You are doing the back half of a service robot's head. The front half, the face, is fixed, and so is the bracket inside.

Datum: the centre of the flat joint between the halves, x across, y up, z to the back. The face's rim is an oval 190 mm wide, reaching from y -103 to 102. A lip on it reaches back to z 2.5, between 1.7 and 2.9 mm inside the skin. Along each side of the face's jaw runs a line 1.2 mm wide and 0.5 mm deep, which meets the joint at y -33.7 and goes on over your half. The neck passes through an oval hole in the underside, 100.6 mm across and 108.6 mm from front to back, half of it in each shell. The bracket has two M4 threads at x ±20, y 46, facing back at z 116.

On each side sits a coloured ear: a strip 5 mm wide and 1.4 mm thick, bent to a 150° arc of 32 mm radius about y 8, z 52. It should stand slightly proud. People will pat this head. 1,000 a year.

This shell carries nothing but two light ears, so it is a plain dome in white ABS, moulded with a 3 mm wall and 165 mm deep.

The inner part of the rim is cut back to 1.5 mm under the skin and 2.8 mm deep. The face's lip fits in there, lines up the two skins and blocks light at the 0.5 mm seam.

Two screws from behind are enough, because the lip holds the rest of the edge. Each sits in a 9 mm well whose 2.5 mm floor bears on the bracket, so a pat on the head goes into steel and the screw heads stay sunk.

The ears lie in grooves 5.3 mm wide and 1.2 mm deep. With 0.1 mm of bonding film they stand 0.3 mm proud. Fine lines, 1.2 mm wide and 0.5 mm deep, run over temple and jaw. Grooves and lines lie across the mould's pull, so each side of the mould has a slide.

The model, in CadQuery:

```python
"""Skull shell."""

import math
import cadquery as cq

SEAM = 0.5
TAPE = 0.1  # bonding film under an inlay
WALL = 3
WELL_D = 9
WELL_FLOOR = 2.5
CLEAR = {3: 3.4, 4: 4.5, 5: 5.5, 6: 6.6, 8: 9}  # clearance holes
FACE_RIM = (95, 102, -103, 2.25)
SKULL_DEPTH, SKULL_FULL, SKULL_POLE = 165, 2.5, 30
NECK_OPENING = (50.3, 54.3)
EAR_AT, EAR_R, EAR_W, EAR_ARC, EAR_T = (8, -52), 32, 5, 150, 1.4
TEMPLE_LINE, JAW_LINE = [(39, -60), (44, -30), (47, 4)], [(-23, -60), (-29, -30), (-38, 28), (-42, 58)]
LINE_W, LINE_DEEP = 1.2, 0.5


def pairs(*spots):
    """Each spot at x, then at -x."""
    return [(side * x, *rest) for x, *rest in spots for side in (1, -1)]


BRACKET_BACK = -116
SKULL_SCREWS = pairs((20, 46))
UP = cq.Vector(0, 0, 1)


def oval(full=2.0, count=32):
    """Points round a unit oval, from its -y end: 2 is a circle, 3 is full, 6 nearly square."""
    ways = [(math.sin(2 * math.pi * k / count), -math.cos(2 * math.pi * k / count)) for k in range(count)]
    return [(c / (r := (abs(c) ** full + abs(s) ** full) ** (1 / full)), s / r) for c, s in ways]


def centre(ring):
    return sum(ring, cq.Vector()) * (1 / len(ring))


def way_through(a, b, c):
    """The direction at b of a curve through three points."""
    return ((b - a) * (1 / (b - a).Length ** 2) + (c - b) * (1 / (c - b).Length ** 2)).normalized()


def stepped(ring, inward, up=0.0):
    """A ring that runs anticlockwise, moved inward as seen from above, and up."""
    ways = [way_through(ring[k - 1], p, ring[(k + 1) % len(ring)]) for k, p in enumerate(ring)]
    return [p + UP.cross(way).normalized() * inward + UP * up for p, way in zip(ring, ways)]


def inset(skin, depth):
    """The skin moved inward, square to itself, by depth."""
    def along(i, j):
        k = min(max(i, 1), len(skin) - 2)
        middle = way_through(*(skin[n][j] for n in (k - 1, k, k + 1)))
        return middle if k == i else (skin[i][j] - skin[k][j]).normalized() * (2 * (i - k)) - middle

    normals = [[way_through(ring[j - 1], p, ring[(j + 1) % len(ring)]).cross(along(i, j)).normalized() for j, p in enumerate(ring)] for i, ring in enumerate(skin)]
    sign = math.copysign(1, normals[0][0].dot(centre(skin[0]) - skin[0][0]))
    return [[p + n * (sign * depth) for p, n in zip(ring, row)] for ring, row in zip(skin, normals)]


def flattened(ring):
    middle = centre(ring)
    normal = sum(((a - middle).cross(b - middle) for a, b in zip(ring, ring[1:] + ring[:1])), cq.Vector()).normalized()
    return [p - normal * (p - middle).dot(normal) for p in ring]


def outline(ring):
    return cq.Edge.makeSpline(ring, periodic=True, parameters=[float(k) for k in range(len(ring) + 1)])


def outline_wire(ring):
    return cq.Wire.assembleEdges([outline(ring)])


def skinned(rings):
    """The faces through some rings, open at both ends."""
    if len(rings) == 2:
        return [cq.Face.makeRuledSurface(outline(rings[0]), outline(rings[1]))]
    loft = cq.Solid.makeLoft([outline_wire(ring) for ring in rings])
    return [face for face in loft.Faces() if len(face.Edges()) > 1]  # an end cap has a single edge


def lofted(*runs):
    """A solid through skins and single rings, ruled from each to the next, with flat ends."""
    runs = [[run] if isinstance(run[0], cq.Vector) else list(run) for run in runs]
    runs[0][0], runs[-1][-1] = flattened(runs[0][0]), flattened(runs[-1][-1])
    steps = [[a[-1], b[0]] for a, b in zip(runs, runs[1:])]
    faces = [face for run in runs + steps if len(run) > 1 for face in skinned(run)]
    ends = [cq.Face.makeFromWires(outline_wire(ring)) for ring in (runs[0][0], runs[-1][-1])]
    return cq.Solid.makeSolid(cq.Shell.makeShell(faces + ends))


def half_shell(skin, wall, rebate):
    """A moulded half with its rim down, and a rebate of that height for the other half's lip."""
    rim = skin[0]
    edge = [stepped(rim, wall / 2 - 0.1), stepped(rim, wall / 2, 0.3 + rebate)]
    foot = stepped(rim, wall + 0.1, 0.3 + rebate)
    return lofted(skin[::-1], *edge, [foot] + above(inset(skin, wall), foot))


def above(skin, ring, by=2.5):
    return [r for r in skin if min(p.z - q.z for p, q in zip(r, ring)) > by]


def under(skin, depth, reach=40):
    """All that lies deeper than depth under a half shell's skin."""
    rings = inset(skin, depth)
    low = min(q.z for q in rings[0]) - reach
    return lofted([cq.Vector(p.x, p.y, low) for p in rings[0]], rings)


def layer(skin, region, bottom):
    """What lies inside region down to a depth under the skin."""
    return region.cut(under(skin, bottom, 60))


def meets(shape, start, way):
    """Where a line from start first meets shape, and the shape's normal there."""
    inside = cq.Edge.makeLine(start, start + way * 200).intersect(shape)
    point = min((v.Center() for v in inside.Vertices()), key=lambda p: (p - start).Length)
    face = shape.facesIntersectedByLine(start, way, direction="AlongAxis")[0]
    return point, face.normalAt(point)


def cone(start, way, d, length, draft=0.6):
    """A drafted pin that widens from d at start."""
    return cq.Solid.makeCone(d / 2, d / 2 + length * math.tan(math.radians(draft)), length, start, way)


def rod(start, way, d, length):
    return cq.Solid.makeCylinder(d / 2, length, start, way)


def boss(shell, start, way, d, sink=1.2):
    """A boss from its free end at start into the wall of shell."""
    point, normal = meets(shell, start, way)
    normal = normal if normal.dot(way) > 0 else normal * -1
    return cone(start, way, d, (point - start).Length + 3 * d).cut(rod(point + normal * sink, normal, 200, 100))


def well(start, way, d=WELL_D, floor=WELL_FLOOR, length=70):
    """The hollow of a screw well whose floor bears at start."""
    return cone(start + way * floor, way, d, length)


def skull_skin():
    """The back of the head, with its crown up."""
    half, top, bottom, full = FACE_RIM
    rim = [(half * c, (top + bottom) / 2 + (top - bottom) / 2 * s) for c, s in oval(full, 40)]
    turns = [math.radians(a) for a in (0, 7, 16, 27, 39, 51, 63, 74, 83, 88.5)]
    shares = [(math.cos(a) ** (2 / SKULL_FULL) - 0.03 * math.sin(a) * math.cos(a), math.sin(a) ** (2 / SKULL_FULL)) for a in turns]
    return [[cq.Vector(x * wide, SKULL_POLE + (y - SKULL_POLE) * wide, SEAM + SKULL_DEPTH * deep) for x, y in rim] for wide, deep in shares]


def neck_way():
    """The neck's way through both head shells."""
    return cq.Workplane("XZ", origin=(0, -70, 0)).ellipse(*NECK_OPENING).extrude(100)


def head_lines(lines, side, back=1):
    """The lines as prisms through one side of the head; back is -1 in the skull's frame."""
    prisms = cq.Workplane("YZ")
    for line in lines:
        prisms = prisms.polyline([(y + k * back * LINE_W / 2, back * z) for k in (1, -1) for y, z in line[::k]]).close()
    return prisms.extrude(120 * side)


def ear_arc(width, side=1):
    """An ear as a prism through the skull's side."""
    def at(r, angle, past=0.0):
        a = math.radians(angle)
        return (EAR_AT[0] + r * math.cos(a) - past * math.sin(a), -EAR_AT[1] + r * math.sin(a) + past * math.cos(a))

    first, last = 90 - EAR_ARC / 2, 90 + EAR_ARC / 2
    inner, outer = EAR_R - width / 2, EAR_R + width / 2
    return (
        cq.Workplane("YZ")
        .moveTo(*at(outer, first))
        .threePointArc(at(outer, 90), at(outer, last))
        .threePointArc(at(EAR_R, last, width / 2), at(inner, last))
        .threePointArc(at(inner, 90), at(inner, first))
        .threePointArc(at(EAR_R, first, -width / 2), at(outer, first))
        .close()
        .extrude(120 * side)
    )


def skull_screws():
    return [cq.Vector(x, y, -BRACKET_BACK) for x, y in SKULL_SCREWS]


skin = skull_skin()
shell = half_shell(skin, WALL, 2.5)
skull = cq.Workplane(obj=shell)
for p in skull_screws():
    skull = skull.union(boss(shell, p, UP, WELL_D + 4.5))
for p in skull_screws():
    skull = skull.cut(well(p, UP)).cut(rod(p - UP, UP, CLEAR[4], 10))
skull = skull.cut(neck_way())
for side in (1, -1):
    skull = skull.cut(layer(skin, ear_arc(EAR_W + 0.3, side), EAR_T + TAPE - 0.3))
for side in (1, -1):
    skull = skull.cut(layer(skin, head_lines([TEMPLE_LINE, JAW_LINE], side, back=-1), LINE_DEEP))

result = skull
```
